In the wrist of a prosthetic hand, a hollow journal of 25.92 mm diameter turns by hand and must stay where it is left. It runs through a 29 mm bore in a housing web 4.4 mm thick. A steel washer, 32.6 mm across, is pressed toward the web's front with 445 N, and an anodised ring nut, 34.4 mm across with a 26.4 mm counterbore in its face, closes on its rear; the nut's position is adjustable. Design the bearing between them, one piece from each side of the web, 2,000 a year. Together the two rubbing faces should resist turning with about 2.5 N m, dry. A carried load adds 294 N on the nut's side, and 5 kg at the fingertips tilts the journal with 9 N m.

Two jobs meet here, guiding the journal and making friction, and one flanged bush does both. Phosphor bronze runs dry against steel and hard anodising. Seat and bore are turned in one chucking, so they share an axis.

The bore is 26 mm, 0.08 mm over the journal. The sleeve is 2.1 mm long, so two of them meet inside the 4.4 mm web with 0.2 mm to spare. Its outside is 0.06 mm under the housing's bore, which leaves room for retaining compound.

The flange is 1 mm thick and 32.6 mm across, which puts the friction at a mean radius of 14.7 mm: 2 × 0.2 × 445 × 14.7 ≈ 2.6 N m. With the carried load the rear flange bears 739 N, about 2.6 MPa.

The flange's rim also takes most of the tilt, 445 N × 16.3 mm ≈ 7.3 N m. The bores carry the rest.

CAD program (CadQuery, mm):

```python
"""Wrist bush. Journal bearing and friction face in one; its flange lies under z = 0"""

import cadquery as cq

BOND_GAP = 0.03  # a side, for retaining compound
HUB_D = 26
WRIST_BUSH_D, WRIST_BUSH_L, THRUST_D, THRUST_T = 29, 2.1, 32.6, 1  # two flanged bushes and a thrust washer


def turned(*points):
    """A profile of (radius, z) revolved about z."""
    return cq.Workplane("XZ").polyline(points).close().revolve(360, (0, 0), (0, 1))


bore, seat, flange = HUB_D / 2, (WRIST_BUSH_D - 2 * BOND_GAP) / 2, THRUST_D / 2

result = turned((bore, WRIST_BUSH_L), (seat - 0.3, WRIST_BUSH_L), (seat, WRIST_BUSH_L - 0.3), (seat, 0), (flange, 0), (flange, -THRUST_T), (bore, -THRUST_T))
```
